Four cranks lift the cutting deck of a slope mower. A push bar moves each crank's upper pin, and a link on its lower pin raises the deck.

Datum: the crank's pivot; x forward, z up, deck at mid height.
- Pivot: bronze bush with a 22 mm seat.
- Bar pin at (24, 95) mm: bush with a 16 mm seat. The bar is a 30 mm tube, open at its end for 18 mm past the pin, with a 12 mm slot underneath for the crank.
- Link pin at (-114, -74) mm: an M10 screw clamped through a sleeve.
- The bar's middle plane is 20 mm from the frame rail; the link's is 39 mm from it.
- Turn: 49° one way, 42° the other.
- If the deck jams at mid height, one crank may take the actuator's full 6 kN at the bar pin, and 4.6 kN at the link pin. Toward either end of the lift, the link pin takes more: up to 20 kN at the top and 10.3 kN at the bottom.
- 600 a year, outdoors.

All three pins are parallel and the forces act across them, so a flat plate does the job. It is laser-cut from 8 mm S700MC, which leaves 2 mm on each side in the bar's slot. The two bush seats are reamed after cutting, because a pressed bush needs a rounder hole than the laser leaves.

The jammed load gives at most 6 kN x 98 mm = 588 N m at the pivot. A section 54 mm wide with the 22 mm hole has 3,625 mm³, so the stress is 162 MPa against a yield of 700 MPa. The eye there has a 27 mm radius, so that the lower arm grows wider toward the pivot.

A concave curve of 85 mm radius joins the arms and avoids a notch. The bar eye has a 13 mm radius and fits inside the tube's open end. The link pulls 19 mm outside the plate's middle plane and twists the lower arm: a weak spot, to be tested. Beside the sleeve, where the arm is 31 mm wide, 4.6 kN twists it with 81 N m and bends it sideways with 33 N m. Together that makes about 265 MPa, so S235 with its 235 MPa would yield, and the crank is made of S700MC, with a yield of 700 MPa. At the bottom, the 10.3 kN of the unlimited actuator makes about 630 MPa.

The 20 kN at the top would make about 1,220 MPa and fold even this steel. The designer of the lift's control is therefore asked to limit the actuator's current over the top 30 mm of the lift, whichever way it runs: its force is to fall evenly from 6 kN to 2.9 kN at the top. The link pin then takes no more than 10 kN there, which makes about 610 MPa. Lifting the deck takes about 1.1 kN at the top, so it still gets there. The actuator has only limit switches, so the control also needs a sensor for the deck's height.

The part in FreeCAD (millimetres):

```python
"""Bell crank, drawn flat round its pivot: y here is the brief's z, and the plate's thickness runs along z."""

import math
import FreeCAD as App
import Part
from FreeCAD import Vector

CRANK_T = 8  # S700MC: the link twists the lower arm beyond the yield of S235
CRANK_UPPER, CRANK_LOWER = (24, 95), (-114, -74)  # pins, from the pivot
SLEEVE_D = 16
PIVOT_BUSH_D = 22
CLEAR = {3: 3.4, 4: 4.5, 5: 5.5, 6: 6.6, 8: 9, 10: 11, 12: 13}


def polar(radius, degrees):
    return radius * math.cos(math.radians(degrees)), radius * math.sin(math.radians(degrees))


def headings(wheels):
    """Direction of each free run of a band that goes anticlockwise round wheels (x, y, radius)."""
    return [math.degrees(math.atan2(b[1] - a[1], b[0] - a[0]) + math.asin((a[2] - b[2]) / math.dist(a[:2], b[:2]))) for a, b in zip(wheels, [*wheels[1:], wheels[0]])]


def band(wheels):
    """The closed path round wheels, starting where it meets the first; a negative radius bends it inward."""
    ways, edges = headings(wheels), []

    def on(wheel, way):
        return Vector(*wheel[:2], 0) + Vector(*polar(wheel[2], way - 90), 0)

    for k, wheel in enumerate(wheels):
        turn = (ways[k] - ways[k - 1]) % 360 - (360 if wheel[2] < 0 else 0)
        edges.append(Part.Arc(on(wheel, ways[k - 1]), on(wheel, ways[k - 1] + turn / 2), on(wheel, ways[k])).toShape())
        edges.append(Part.LineSegment(on(wheel, ways[k]), on(wheels[(k + 1) % len(wheels)], ways[k])).toShape())
    return edges


def holes(shape, diameter, spots, reach=(-200, 200)):
    """Round holes square to the plate."""
    for x, y in spots:
        shape = shape.cut(Part.makeCylinder(diameter / 2, reach[1] - reach[0], Vector(x, y, reach[0])))
    return shape


outline = Part.Wire(band([(2, 0, 27), (*CRANK_UPPER, 13), (-112, 62, -85), (*CRANK_LOWER, 14)]))
piece = Part.Face(outline).extrude(Vector(0, 0, CRANK_T))
piece = holes(piece, PIVOT_BUSH_D, [(0, 0)])
piece = holes(piece, SLEEVE_D, [CRANK_UPPER])
piece = holes(piece, CLEAR[10] - 0.5, [CRANK_LOWER])

result = piece
Part.show(result)
```
